The body of a 350 W brushed motor must hold two ferrite magnets round the armature, carry their flux from one to the other, and keep the two end pieces 107 mm apart and in line. Each end piece enters it with a spigot 69.96 mm across and 4 mm long; the magnets are arcs of 130° with an outside diameter of 67.94 mm and stand from 17 to 93 mm above the lower end. A 2 mm pin, 37 mm from the axis, projects 4 mm down from the upper end piece and sets the magnets' angle to the brushes, with the middle of each magnet 90° round from it, the heads of the lower end piece's four screws, which go in from above beside the tube, leave it 82 mm across, the motor gets hot in dry use, and two tubes are needed a year.

Flux decides the wall. Mild steel carries it well, and 5 mm behind the magnets gives an estimated 1.5 T, still to be tested. With 4 mm the same flux would reach 1.5 × 5 / 4 = 1.9 T, close to saturation.

So the tube is 78 mm outside and 68 mm inside, turned and bored from steel tube. The magnets fit that bore with 0.03 mm all round for glue.

The spigots are larger than the bore, so each end is opened to 70 mm for a depth of 4.5 mm. The end pieces then seat on the tube's faces, with 0.5 mm left beyond each spigot. The 4 mm wall there lies clear of the magnets.

The pin's hole is 2.1 mm wide and 4.5 mm deep, in the middle of that wall, and is drilled in a jig. The same hole can position the gluing jig, so magnets and brushes share one reference. Paint keeps rust off the outside. The bore, both recesses and the end faces stay bare, as a coat would fill the 0.02 mm round the spigots and the 0.03 mm for glue.

The model, in FreeCAD:

```python
"""Motor tube. The magnets are glued in with a jig that picks up the pin's hole and the upper face. The tube's axis is z, and its lower end lies at z = 92."""

import FreeCAD as App
import Part
from FreeCAD import Vector

CASE_TOP = 84
FLANGE_THICK = 8
MOTOR_D = 78
MOTOR_BORE = 70
TUBE_LENGTH = 107
SPIGOT = 4
FIELD_BORE, REGISTER = 68, SPIGOT + 0.5  # the tube is thicker behind the magnets, whose flux it carries, and is bored out at each end for the spigots
TUBE_LOW = CASE_TOP + FLANGE_THICK
RING_LOW = TUBE_LOW + TUBE_LENGTH
TIMING_PIN = (2, 8)
TIMING_PIN_AT = (0, -(MOTOR_D + MOTOR_BORE) / 4)
MOTOR_TUBE = [(MOTOR_BORE, TUBE_LOW, 0.5), (MOTOR_D, TUBE_LOW), (MOTOR_D, RING_LOW), (MOTOR_BORE, RING_LOW, 0.5),
              (MOTOR_BORE, RING_LOW - REGISTER), (FIELD_BORE, RING_LOW - REGISTER - 1), (FIELD_BORE, TUBE_LOW + REGISTER + 1), (MOTOR_BORE, TUBE_LOW + REGISTER)]


def section(profile):
    """The corners of a half section, with its chamfers cut."""
    spots, out = [Vector(p[0] / 2, 0, p[1]) for p in profile], []
    for k, (p, spot) in enumerate(zip(profile, spots)):
        out += [spot + (spots[j % len(spots)] - spot).normalize() * p[2] for j in (k - 1, k + 1)] if len(p) > 2 else [spot]
    return out


def spin(profile):
    corners = section(profile)
    half = Part.Face(Part.makePolygon(corners + corners[:1]))
    return half.revolve(Vector(0, 0, 0), Vector(0, 0, 1), 360)


def hole(at, way, d, depth):
    """A drilled hole, depth to the end of its full diameter."""
    shank = Part.makeCylinder(d / 2, depth + 1, at - way, way)
    point = Part.makeCone(d / 2, 0, 0.3 * d, at + way * depth, way)
    return shank.fuse(point)


tube = spin(MOTOR_TUBE)
tube = tube.cut(hole(Vector(*TIMING_PIN_AT, RING_LOW), Vector(0, 0, -1), TIMING_PIN[0] + 0.1, TIMING_PIN[1] / 2 + 0.5))

result = tube.removeSplitter()
Part.show(result)
```
